A slotted stay stops the door of a control box at 105°. It turns on a shoulder screw at each end, and each screw needs a fixed lug. One design must serve both ends.
- Shoulder screw: M5 thread 7 mm long; the stay is 16 mm wide and lies flat on the lug.
- Door end: the screw's axis stands 31.5 mm from the inner face of the door, which is 2 mm steel sheet.
- Box end: the axis is 40.5 mm behind the box's front. The lug lies flat under a 2 mm steel rim that runs from 5 to 20 mm behind the front.
- A 200 N push on the open door's edge puts about 1 kN on the screw.
- 120 a year, painted with the box.

Thin sheet is the weak point here, not the lug. The tab therefore spreads to a 70 mm wide root, which gives the weld on the door a long line and keeps a 1 kN pull from dishing 2 mm sheet. From the root it tapers to an eye of 8 mm radius, as wide as the stay, so nothing sticks out beyond it.

Thickness follows from the screw: 8 mm of S235 takes the whole 7 mm thread, with no nut to hold in a cramped corner. Beside the hole the eye keeps 11 x 8 mm, about 11 MPa.

The root lies 31.5 mm from the axis, as the door needs. At the box the same shape overlaps the rim by 11 mm and is welded there by its flat side. Laser-cut, tapped, and welded before coating.

CAD program (CadQuery, mm):

```python
"""Stay tab. One stands on the door and one under the box's steel rim; its origin is the pivot."""

import math
import cadquery as cq

sheet_t = 2
hinge_deep = 8.5
stay_door = (100, 25)
stay_w = 16
stay_tab_w = 70
stay_tab_t = 8


def tangent(point, centre, radius, side):
    """Where a straight edge from the point meets the circle."""
    dx, dy = point[0] - centre[0], point[1] - centre[1]
    angle = math.atan2(dy, dx) + side * math.acos(radius / math.hypot(dx, dy))
    return centre[0] + radius * math.cos(angle), centre[1] + radius * math.sin(angle)


root = sheet_t - hinge_deep - stay_door[1]
left, right = (-stay_tab_w / 2, root), (stay_tab_w / 2, root)
tab = (
    cq.Workplane("XY")
    .moveTo(*left)
    .lineTo(*right)
    .lineTo(*tangent(right, (0, 0), stay_w / 2, 1))
    .threePointArc((0, stay_w / 2), tangent(left, (0, 0), stay_w / 2, -1))
    .close()
    .extrude(stay_tab_t)
    .faces(">Z")
    .workplane(origin=(0, 0, stay_tab_t))
    .hole(5)
)

result = tab
```
